- Job: one of two crossing blades in hand scissors for cord, card and stems. 100,000 a year.
- Datum: pivot axis and the plane where the blades meet; x runs back to the hand, y toward this blade's own loop.
- Pivot: a knurled 4.95 mm rivet pin, pressed in from the meeting plane, its tail then set 6.5 mm wide on this blade's outer face, must sit fast here.
- Opposing blade: turns on the same pin and opens at least 60°. When shut, its straight edge runs from y = -3.8 at x = -8.5 to y = -1.3 at x = -35.
- Plastic handle: 9.8 mm thick, centred on the meeting plane, starting on a slant from (37.5, 10) to (44.5, 0.4). Its inner bar fills y = 4 to 13 behind x = 61; the loop's root rises between (48, 18.5) and the finger opening at (59.5, 19.5). It must not pull off or rock.
- Load: 147 N across the handle at x = 90.
- Tip within 40 mm of the pivot, no sharp point, at least 20 mm of edge, 20,000 cuts, wet sap.

Bending settles the steel. At x = 19.5 the shank is about 6 mm wide and 2.7 mm thick with bevelled corners, so it sees 147 × 70.5 / 14.0 = 740 MPa. That needs hardened 420 stainless, which also resists sap and keeps an edge.

I blank it from 3 mm strip, harden it, then grind 0.3 mm off the inner face as far back as x = 19.5, ending in an 8° ramp. Toward the tip the face curves 0.13 mm at the other blade, so the edges press where they cross.

The hole is ground to 4.88 mm, 0.07 mm tight on the pin, with a 0.3 mm tapered mouth so that it doesn't shave the knurl.

The tip is 35 mm out, with a rounded nose and about 26 mm of edge at 60°. The tail forks: one arm runs along the inner bar to x = 76, and a hook rises into the loop's root, so plastic moulded round it is locked.

The part in CadQuery (millimetres):

```python
"""Lower blade."""

from math import radians, sin, tan
import cadquery as cq

STRIP = 3.0
FACE_STOCK = 0.3  # ground off the inner face
BOW, BOW_START = 0.13, -6.0
RUNNING_HOLE, FIXED_HOLE = 5.0, 4.88  # in the upper and in the lower blade, both ground
LEAD_IN = 0.3  # the lower hole's mouth tapers from the running hole's size, so that it doesn't shave the rivet
NOSE, HEEL, RIDE_END = -35.0, -8.5, 19.5
RUN_OUT = 8  # degrees, the ramp from the ride up to the unground shank
BACK = [(NOSE, -1.4, 1.3), (-22, -4, 120), (-8, -5.2, 120), (4.5, -5.8, 4), (11, -0.7, 18), (25, 1.6, 60), (43, 1.2, 3)]
TANG = [(47.5, 3.5, 3), (54, 3.5, 10), (62, 7, 15), (76, 7, 2), (76, 11.5, 2),
        (55, 11.5, 4), (56, 20, 8), (58.8, 24.6, 1.5), (56.2, 26.2, 1.5), (46, 10, 4)]
SHANK = [(43, 8.5, 5), (17, 6.5, 150), (-4.5, 5.6, 3)]
BIT = [(HEEL + 0.5, 4.3, 2), (NOSE, 1.7, 1.3)]
OUTLINE = BACK + TANG + SHANK + BIT
EDGE = [(HEEL, 3.8, 3), (NOSE - 1, 1.2)]  # the cutting edge, from the heel on past the nose
BEVELS = [
    ([(NOSE, 8), (NOSE, -8)], 1.6, 4),  # the outer face tapers to the nose
    ([(HEEL, 8), (HEEL - 1, 3.7, 1.5), EDGE[-1]], 0.45, 32),  # wide bevel
    (BACK + TANG[:1], 1.6, 45),  # back, and inner side of the shank
    (SHANK[:-1] + [(HEEL, 5.5)], 2.2, 45),  # outer side of the shank
    ([(-3, 7)] + EDGE, 0.0, 60),  # the edge itself
]


def rounded_line(points, height, close=False):
    """Draws a line through (x, y, corner radius) points."""
    line = cq.Workplane("XY", origin=(0, 0, height))
    if not close:
        line = line.moveTo(*points[0][:2])
    for i in range(len(points)) if close else range(1, len(points) - 1):
        x, y, radius = points[i]
        corner = cq.Vector(x, y)
        back = (cq.Vector(*points[i - 1][:2]) - corner).normalized()
        ahead = (cq.Vector(*points[(i + 1) % len(points)][:2]) - corner).normalized()
        half = back.getAngle(ahead) / 2
        start = corner + back * (radius / tan(half))
        middle = corner + (back + ahead).normalized() * (radius / sin(half) - radius)
        end = corner + ahead * (radius / tan(half))
        line = line.lineTo(start.x, start.y) if i else line.moveTo(start.x, start.y)
        line = line.threePointArc((middle.x, middle.y), (end.x, end.y))
    return line.close() if close else line.lineTo(*points[-1][:2])


def make_blade(hole):
    blade = (
        rounded_line(OUTLINE, -FACE_STOCK, close=True)
        .moveTo(0, 0)
        .circle(hole / 2)
        .extrude(STRIP)
    )
    # Inner face: the ramp, the flat ride and pivot face, and the bow
    ground = (
        cq.Workplane("XZ")
        .moveTo(RIDE_END, 0)
        .lineTo(BOW_START, 0)
        .tangentArcPoint((NOSE, -BOW), relative=False)
        .lineTo(NOSE, -STRIP)
        .lineTo(RIDE_END + STRIP / tan(radians(RUN_OUT)), -STRIP)
        .close()
        .extrude(10, both=True)
    )
    blade = blade.cut(ground)
    # Each bevel is a wedge swept along its line
    for line, height, angle in BEVELS:
        (x0, y0), (x1, y1) = line[0][:2], line[1][:2]
        slope, rise = tan(radians(angle)), STRIP - height
        across = cq.Plane(origin=(x0, y0, height), xDir=(y0 - y1, x1 - x0, 0), normal=(x1 - x0, y1 - y0, 0))
        wedge = (
            cq.Workplane(across)
            .polyline([(-1, -slope), (rise / slope, rise), (-1, rise)])
            .close()
            .sweep(rounded_line(line, height), transition="transformed")
        )
        blade = blade.cut(wedge)
    return blade


result = make_blade(FIXED_HOLE).cut(
    cq.Workplane(obj=cq.Solid.makeCone(RUNNING_HOLE / 2, FIXED_HOLE / 2, LEAD_IN))
)
```
